Design the outer bone of a gripper finger, between its driven crank and its tip. Measure from the knuckle pin.

- Knuckle: the crank's end is 14 mm wide and rounded to 6 mm about the pin. When the finger pinches, a flat on the crank, 6 mm from the pin, must stop the link square to the crank. From there the link opens by 25°, until a second flat, also 6 mm from the pin, stops it.
- Tip: its lug is 14 mm wide and 9 mm high, on a second pin 47 mm away, and swings freely. When the finger curls fully at its widest opening, the lug's centre line comes within 64° of the link.
- Both pins are Ø5 x 28 mm. They turn in the neighbours and must stay fixed here.
- A spring leg of 0.9 mm wire, in a 6 mm slot of the crank's end, presses the link toward its pinching stop.
- At peak grip the tip's pin loads the link with 750 N, of which 240 N acts across it.

Two fingers a gripper make 1000 links a year.

Both neighbours are single lugs, so the link is forked at each end and holds its pins in two cheeks. It is milled from an aluminium block, 28 mm wide to match the pins, with ends rounded to 5.5 mm, and anodised black.

Each fork is 14.2 mm wide, which gives 0.1 mm a side and leaves cheeks of 6.9 mm. The holes are reamed to 4.98 mm and grip the pins.

The fork floors differ. At the knuckle the floor lies 6.02 mm from the pin: it clears the crank's rounded end, meets the crank's two flats as the stops, and gives the spring's leg its seat. At the tip it lies 8 mm from the pin. A floor at 7 mm would clear the lug's round end, but when the finger curls fully at its widest opening, the lug's side would run 0.6 mm into that floor's edge. At 8 mm the edge clears the lug by 0.3 mm.

Between the floors the link stays solid. At the stop, 240 N on 41 mm bends a section of 28 x 11 mm with 17 MPa.

CAD program (CadQuery, mm):

```python
"""Outer link."""

import cadquery as cq

SLAB = 14
OUTER_LINK = 47
LINK_R = 5.5
LUG = 14
PIN = 5
OUTER_FORKS = (6.02, OUTER_LINK - 8)

TIGHT = PIN - 0.02

forks = (
    cq.Workplane("XY")
    .pushPoints([(OUTER_FORKS[0] - 10, 0), (OUTER_FORKS[1] + 10, 0)])
    .box(20, 20, LUG + 0.2)
)

link = (
    cq.Workplane("XY")
    .center(OUTER_LINK / 2, 0)
    .slot2D(OUTER_LINK + 2 * LINK_R, 2 * LINK_R)
    .extrude(SLAB, both=True)
    .cut(forks)
    .faces(">Z")
    .workplane(origin=(0, 0, 0))
    .pushPoints([(x, 0) for x in (0, OUTER_LINK)])
    .hole(TIGHT, 2 * SLAB)
)

result = link
```
